- A lifting arm carries a load on a 4 mm cord. This part anchors the cord's upper end on the arm, and lets the user reset its length by hand.
- Datum: the arm's flat outer face, with the cord's line through the middle.
- Arm: 6 mm plate, about 30 mm wide here, with two M4 threads 8.5 mm either side of the cord's line.
- Pull: 245 N along the cord, from one side only.
- Worn close to the wearer's head and sleeves, so nothing sharp or proud.
- 400 a year.

A clamp that grips the cord would wear it and could slip. A stopper knot can't, so the cleat only has to be a gate that the cord passes and the knot doesn't.

It is a disc of 6061, turned from bar, 31 mm across to cover the arm's width and 6 mm thick. The mill cuts one slot across its underside, 5 mm wide and 3.7 deep. A 4 mm cord is pressed lightly against the arm and stays put when slack, while an 8 mm knot is stopped.

The pull draws the knot against one of the slot's mouths with 245 N, and a sharp edge there could cut the cord and drop the load. So the edges of both mouths are rounded to 1 mm and smoothed; the slot behind them keeps its size and still stops the knot. The slot's upper corners have a radius of 0.5 mm, so that the rounding runs on round each mouth without a crease.

2.3 mm of metal remains over the slot, and less only in the last millimetre at each mouth. The pull goes into the arm through two M4 screws, 123 N each, which is little for them. Their heads are countersunk and the rim is chamfered, so sleeves don't catch.

The model, in CadQuery:

```python
"""Cord cleat. The cord passes under it; a stopper knot behind it takes the load, and sets the cord's length."""

import cadquery as cq

CLEAR = {2: 2.2, 2.5: 2.7, 3: 3.4, 4: 4.5, 5: 5.5, 6: 6.6}
SUNK_HEAD = 2.24
LEVER_T = 6
BLOCK_R = 15.5
CLEAT_SCREW = 8.5
CLEAT_SLOT = (5, 3.7)
CLEAT_MOUTH_R, CLEAT_CORNER_R = 1, 0.5  # the edges of the slot's mouths, smoothed for the cord, and its upper corners


slot = (
    cq.Workplane("XY")
    .box(2 * (BLOCK_R + 1), CLEAT_SLOT[0], 2 * CLEAT_SLOT[1])
    .edges("|X")
    .fillet(CLEAT_CORNER_R)
)

cleat = (
    cq.Workplane("YZ")  # turned, so that its seam is clear of the mouths
    .polyline([(0, 0), (BLOCK_R, 0), (BLOCK_R, LEVER_T - 0.5), (BLOCK_R - 0.5, LEVER_T), (0, LEVER_T)])
    .close()
    .revolve(360, (0, 0, 0), (0, 1, 0))
    .cut(slot)
    .edges()
    .filter(lambda edge: abs(edge.Center().x) > BLOCK_R - 1)
    .fillet(CLEAT_MOUTH_R)  # both mouths
    .faces(">Z")
    .workplane(origin=(0, 0, LEVER_T))
    .pushPoints([(0, CLEAT_SCREW), (0, -CLEAT_SCREW)])
    .cskHole(CLEAR[4], SUNK_HEAD * 4, 90)
)

result = cleat
```
